A school robot needs a circuit board that looks down at a 20 mm black line and finds it up to 45 mm either side of centre. The board hangs on two M3 posts, 120 mm apart, with its underside 27 mm above the floor. Take the midpoint between the posts as datum. The car turns about a point 81 mm behind it, and no corner may come more than 145 mm from that point; the car's body begins 12 mm behind the datum. The reflective sensors are 7 mm tall, work at 0.2 to 15 mm from the floor and have four long leads on a 2.54 x 5.5 mm grid. The board also carries their comparators and lamps, a 9 mm potentiometer for the threshold and a 12-pin header at 2.54 mm pitch. Its front edge hits walls with 36 N. Yearly need: 1,000.

Sensors more than 20 mm apart could lose the line between them. Six across 90 mm would be enough, but comparators come four to a chip, so there are eight, at 15.24 mm pitch, spanning 107 mm.

The board is etched 1.6 mm FR4, 128 x 36 mm. Its post holes are 3.2 mm and stand 4 mm from the edges, outside the last sensors. The front corners lie 130 mm from the turning point.

Sensor leads go through 1 mm holes, with the front row 5 mm behind the edge that meets the wall. Each place also has two 2.5 mm clip holes. Clipped flat, a sensor would look from 27 - 7 = 20 mm, beyond its 15 mm. So the sensors hang on their long leads with their backs 10 mm under the board, which puts their faces 27 - 10 - 7 = 10 mm from the floor, and the clip holes stay empty. The header sits at the rear edge, and the potentiometer beside it has 1.8 mm holes for its lugs.

A 36 N push at mid-length bends the board in its own plane: 36 x 120/4 = 1,080 N mm, or about 3 MPa over the 36 mm width.

The model, in CadQuery:

```python
"""Line bar.

The origin is the middle of the board's underside; z points up and y to the car's rear.
The midpoint between the posts lies at y = 14.
"""

import math
import cadquery as cq

PITCH = 2.54  # 0.1 inch headers
ARM_ROOT, ARM_L, ARM_SPLAY = (42.8, -49.6), 36, 28.5
POST_X = ARM_ROOT[0] + ARM_L * math.sin(math.radians(ARM_SPLAY))
PCB_T = 1.6
BAR_L, BAR_W, BAR_POST_Y = 128, 36, 14  # the posts' holes stand 4 from both edges
CHANNELS, CHANNEL_PITCH = 8, 6 * PITCH
SENSOR_Y = -10
SENSOR_ROWS = 5.5
SENSOR_CLIP_X, SENSOR_CLIP_D = 1.9, 2.5
BAR_HEADER_AT, BAR_PINS = (5, 14), ["SDA", "SCL", "5V", "GND", *[f"S{k + 1}" for k in range(CHANNELS)]]
POT_AT = (29.5, 11.7)
POT_PIN_Y, POT_PIN_PITCH, POT_LUG_X = -7.5, 2.5, 4.8  # 9 mm upright pattern


def mirrored(points):
    return sorted({(s * x, y) for x, y in points for s in (1, -1)})


def row(count, pitch=PITCH):
    return [(k - (count - 1) / 2) * pitch for k in range(count)]


def placed(points, places):
    return [(px + x, py + y) for px, py in places for x, y in points]


BAR_HEADER_PINS = [(BAR_HEADER_AT[0] + x, BAR_HEADER_AT[1]) for x in row(len(BAR_PINS))]
POT_PINS = [(x, POT_PIN_Y) for x in row(3, POT_PIN_PITCH)]
POT_LUGS = [(x, 0) for x in row(2, 2 * POT_LUG_X)]
SENSORS = [(x, SENSOR_Y) for x in row(CHANNELS, CHANNEL_PITCH)]
SENSOR_CLIPS = [(x, 0) for x in row(2, 2 * SENSOR_CLIP_X)]
SENSOR_LEADS = [(x, y) for x in row(2) for y in row(2, SENSOR_ROWS)]
BAR_HOLES = mirrored([(POST_X, BAR_POST_Y)])
LEAD_HOLE, LUG_HOLE = 1, 1.8

result = (
    cq.Workplane("XY")
    .box(BAR_L, BAR_W, PCB_T, centered=(True, True, False))
    .faces(">Z")
    .workplane(origin=(0, 0, PCB_T))
    .pushPoints(BAR_HOLES)
    .hole(2 * 1.6)
    .pushPoints(placed(SENSOR_CLIPS, SENSORS))
    .hole(SENSOR_CLIP_D)
    .pushPoints(placed(SENSOR_LEADS, SENSORS) + BAR_HEADER_PINS + placed(POT_PINS, [POT_AT]))
    .hole(LEAD_HOLE)
    .pushPoints(placed(POT_LUGS, [POT_AT]))
    .hole(LUG_HOLE)
)
```
